A small DC motor drives a toy's gear train, and this gear sits on its shaft. Distances are from the motor's front face along the shaft, in mm.

- Shaft 2 diameter, knurled, ending at 6. The motor's boss, 6.1 diameter, reaches to 1.6.
- It drives an acetal wheel with 27 teeth, module 0.6, 20° pressure angle and a profile shift of −0.4. The wheel lies between 3.8 and 5.8, at a centre distance of 10.8.
- Reduction 3:1, with about 0.1 of backlash.
- Up to 12,000 rpm in both directions. Torque never exceeds the motor's stall, about 4 mN m.
- Greased, in a closed housing.
- 100,000 pieces a year.

A 3:1 reduction against 27 teeth means 9 teeth. So few would be badly undercut at standard proportions, so the profile is shifted out by 0.4 modules. That cancels the wheel's shift and keeps the centre distance at 10.8 mm.

The tooth load is small: 4 mN m at a pitch radius of 2.7 mm is 1.5 N. A moulded gear will do, and PA6 gives an unlike partner for the acetal wheel at the fastest mesh.

The bore is 1.92 mm, pressed on the knurled 2 mm shaft. About 1.2 mm of material remains between bore and tooth root. At 4 mm long and flush with the shaft's end, the pinion clears the motor's boss by 0.4 mm and overlaps the wheel on both sides.

CAD program (CadQuery, mm):

```python
"""Pinion. z = 0 is its end towards the motor, 2 mm from the motor's front face; z runs towards the shaft's end."""

from math import acos, cos, degrees, pi, radians, sin, tan
import cadquery as cq

KNURL_BITE = 0.08
MODULE, PINION_T, SHIFT, BACKLASH = 0.6, 9, 0.4, 0.05
PIN_D = 2
PINION_L = 4


def polar(radius, angle):
    return radius * cos(radians(angle)), radius * sin(radians(angle))


def half_tooth(teeth, shift, radius):
    """Half the angle of a 20 degree involute tooth at a radius given in modules."""
    involute = lambda a: tan(a) - a
    rolled = acos(min(1, teeth / 2 * cos(radians(20)) / radius))
    return degrees((pi / 2 + 2 * shift * tan(radians(20)) - BACKLASH / MODULE) / teeth + involute(radians(20)) - involute(rolled))


def toothed(teeth, flank):
    """A gear's outline from four (radius, half angle) places on a flank, root to tip."""
    root, half = flank[0]
    profile = cq.Workplane("XY").moveTo(*polar(root, -half))
    for k in range(teeth):
        rise, fall = ([polar(r, 360 * k / teeth + s * a) for r, a in flank] for s in (-1, 1))
        profile = (
            profile.lineTo(*rise[1])
            .threePointArc(rise[2], rise[3])
            .lineTo(*fall[3])
            .threePointArc(fall[2], fall[1])
            .lineTo(*fall[0])
        )
        if k < teeth - 1:
            profile = profile.lineTo(*polar(root, 360 * (k + 1) / teeth - half))
    return profile.close()


def spur(teeth, length):
    root, tip = teeth / 2 + SHIFT - 1.25, teeth / 2 + SHIFT + 0.95
    start = max(teeth / 2 * cos(radians(20)), root + 0.3)
    flank = [(MODULE * r, half_tooth(teeth, SHIFT, max(r, start))) for r in (root, start, (start + tip) / 2, tip)]
    return toothed(teeth, flank).extrude(length)


bore = cq.Workplane("XY").circle((PIN_D - KNURL_BITE) / 2).extrude(PINION_L)
pinion = spur(PINION_T, PINION_L).cut(bore)

result = pinion
```
